- Closes the back of a small loudspeaker inside a robot's head, so that sound from the rear does not cancel the front or reach the microphones.
- Datum: speaker axis and the inner face of the 2 mm sheet that carries the speaker.
- Speaker: reaches 32 mm behind that face, 72 across at the sheet. Its solder tags lie 30 off the axis.
- Screws: four of 2.9 mm at 63 × 63 pitch come through speaker and sheet and stand out 7.5.
- A two-core lead has to leave near the tags.
- Room: a deck lies 51 below the axis; cables in the middle of the head limit the depth to 60.
- Vibration from 22 W peaks; no other load.
- Yearly need: 240.

The box needs closed walls and screw bosses in one piece. Printed PA12 gives both without a mould, and it takes thread-forming screws.

It is 82 mm square, so it stays 10 mm clear of the deck, and 45 mm deep. With 2.5 mm walls there are 10.5 mm between magnet and back wall, and about 0.24 litre inside before the speaker goes in.

Four 11 mm bosses stand at the 63 mm pitch and merge into the rounded corners, which support them. Their 2.3 mm holes are 10 mm deep for 7.5 mm of screw. The same screws that hold the speaker pull the box's rim against the sheet.

A 5 mm hole in the back wall, straight behind the tags, passes the lead. It is small enough to seal afterwards.

The part in CadQuery (millimetres):

```python
"""Speaker box. Shuts in the back of a speaker."""

import cadquery as cq

SPEAKER_PITCH = 63
SPEAKER_BOX = (82, 45, 2.5)
SPEAKER_LEAD = (30, 0)

side, depth, wall = SPEAKER_BOX

cavity = (
    cq.Workplane("XY", origin=(0, 0, wall - depth))
    .box(side - 2 * wall, side - 2 * wall, depth - wall, centered=(True, True, False))
    .edges("|Z")
    .fillet(14 - wall)
)

box = (
    cq.Workplane("XY", origin=(0, 0, -depth))
    .box(side, side, depth, centered=(True, True, False))
    .edges("|Z")
    .fillet(14)
    .faces("<Z")
    .edges()
    .fillet(4)
    .cut(cavity)
)

# Screw posts
box = (
    box.copyWorkplane(cq.Workplane("XY"))
    .rarray(SPEAKER_PITCH, SPEAKER_PITCH, 2, 2)
    .circle(11 / 2)
    .extrude(-14)
    .rarray(SPEAKER_PITCH, SPEAKER_PITCH, 2, 2)
    .circle(2.3 / 2)
    .cutBlind(-10)
)

# Lead hole
box = (
    box.copyWorkplane(cq.Workplane("XY", origin=(0, 0, -depth)))
    .pushPoints([SPEAKER_LEAD])
    .circle(5 / 2)
    .cutBlind(wall)
)

result = box
```
